When a sampler's needle is pulled out of a septum, the vial tries to rise with it, and this part has to hold it down and carry the guide for the needle's point. Its datum is the top of the needle unit's carriage at the lead screw's axis: it mounts on the carriage's side at x = 23.5, with M3 screws at y = -2 and 16, z = -4; the needle runs at x = 38, y = 3; the guide has a 5 mm thread, a shoulder at z = -81 and a 2 mm head below it; vial caps end at z = -86.3. Allow 50 N upward from the vial, an arm with its side at x = 22, a shield at x = 47 and drips of dilute acid; 250 a year.

The part links an upright face to a level seat 77 mm below the screws, so a hanging strap with its foot bent outward is enough. I laser-cut it from 2.66 mm stainless 304, bend it once and passivate it.

The strap lies flat on the carriage's side, which keeps it 1.5 mm from the arm. At the top it is 32 mm wide for the two screws. Between z = -45 and -65 it narrows to 16 mm, enough for the guide.

The narrow part is the weakest. With 50 N acting 13 mm from the middle of the sheet, it sees 0.66 N m, or about 35 MPa, so it holds with a wide margin.

The foot ends at x = 44, 3 mm short of the shield. Its 5.3 mm hole lets the guide be set to the needle before the nut is tightened. The guide's head then stays 3.3 mm above the caps.

The model, in build123d:

```python
"""Stripper."""

import math
from build123d import *

LEFT = (-1, 0, 0)
RIGHT = (1, 0, 0)
REAR = (0, 1, 0)
CLEAR = {3: 3.4, 4: 4.5, 5: 5.5}
DRILL_POINT, LEAD_IN = 140, 0.4
THICK_SHEET = 2.66
SADDLE_X = (-39, 23.5)
SADDLE_TOP = 8
CROSS_SCREW_Y = (-2, 16)
NEEDLE_X = 38
NEEDLE_Y = 3
STRIPPER_Y, STRIPPER_H, STRIPPER_WAIST, STRIPPER_FOOT_W, STRIPPER_TOE = (-9, 23), 81, (-45, -65), 16, 6


def at(way, *points, x=None, on=Location()):
    """A place at each point of the frame on, with its z along way."""
    return [on * Location(Plane(p, x_dir=x or (REAR if way[0] else RIGHT), z_dir=way)) for p in points]


def across(x):
    """Sketch plane at x, drawn in (y, z); it extrudes to the right."""
    return Plane.YZ.offset(x)


def along(y):
    """Sketch plane at y, drawn in (x, z); it extrudes to the front."""
    return Plane.XZ.offset(-y)


def corners(sketch, *points):
    return [min(sketch.vertices(), key=lambda v: math.dist((v.X, v.Y), p)) for p in points]


def profile(points):
    """A face from corners (u, v, radius)."""
    face = Face(Wire.make_polygon([(u, v, 0) for u, v, _ in points]))
    for u, v, r in points:
        face = face.fillet_2d(r, corners(face, (u, v))) if r else face
    return face


def half_section(*points):
    """The outline of a round piece from (diameter, z) points, to revolve about z."""
    return Face(Wire.make_polygon([(d / 2, 0, z) for d, z in points]))


def hole(d, depth, sink=0, bore=None, point=False, lead=False, angle=DRILL_POINT):
    """A hole down from each current place, with a countersink, a counterbore (diameter, depth), a lead-in or the drill's point."""
    first = bore[0] if bore else d
    sink = first + 2 * LEAD_IN if lead else sink
    mouth = [(sink, 0), (first, (first - sink) / 2)] if sink else [(first, 0)]
    mouth += [(first, -bore[1]), (d, -bore[1])] if bore else []
    tip = d / 2 / math.tan(math.radians(angle / 2)) if point else 0
    add(Solid.revolve(half_section((0, 0), *mouth, (d, -depth), (0, -depth - tip)), 360, Axis.Z), mode=Mode.SUBTRACT)


def folded(t, *path):
    """Section of sheet t thick, bent at inner radius t; path is the face on its left, with square corners."""
    ways = [(Vector(*b) - Vector(*a)).normalized() for a, b in zip(path, path[1:])]
    sides = [Vector(w.Y, -w.X) * t for w in ways]
    other = [Vector(*p) + s for p, s in zip(path, [sides[0], *(a + b for a, b in zip(sides, sides[1:])), sides[-1]])]
    section = Face(Wire.make_polygon([*other, *(Vector(*p) for p in reversed(path))]))
    for k, (a, b) in enumerate(zip(ways, ways[1:]), 1):
        radii = (t, 2 * t) if a.cross(b).Z > 0 else (2 * t, t)
        for p, r in zip((path[k], (other[k].X, other[k].Y)), radii):
            section = section.fillet_2d(r, corners(section, p))
    return section


side, low, half = SADDLE_X[1], -STRIPPER_H, STRIPPER_FOOT_W / 2
with BuildPart() as stripper:
    with BuildSketch(along(NEEDLE_Y + half)):
        add(folded(THICK_SHEET, (NEEDLE_X + STRIPPER_TOE, low), (side, low), (side, STRIPPER_WAIST[1])))
    extrude(amount=STRIPPER_FOOT_W)
    with BuildSketch(across(side)):
        add(profile([(NEEDLE_Y - half, STRIPPER_WAIST[1], 0), (NEEDLE_Y + half, STRIPPER_WAIST[1], 0), (STRIPPER_Y[1], STRIPPER_WAIST[0], 5),
                     (STRIPPER_Y[1], 1, 2), (STRIPPER_Y[0], 1, 2), (STRIPPER_Y[0], STRIPPER_WAIST[0], 5)]))
    extrude(amount=THICK_SHEET)
    with Locations(*at(LEFT, *[(side, y, -SADDLE_TOP / 2) for y in CROSS_SCREW_Y])):
        hole(CLEAR[3], THICK_SHEET)
    with Locations((NEEDLE_X, NEEDLE_Y, low + THICK_SHEET)):
        hole(5.3, THICK_SHEET)

result = stripper.part
```
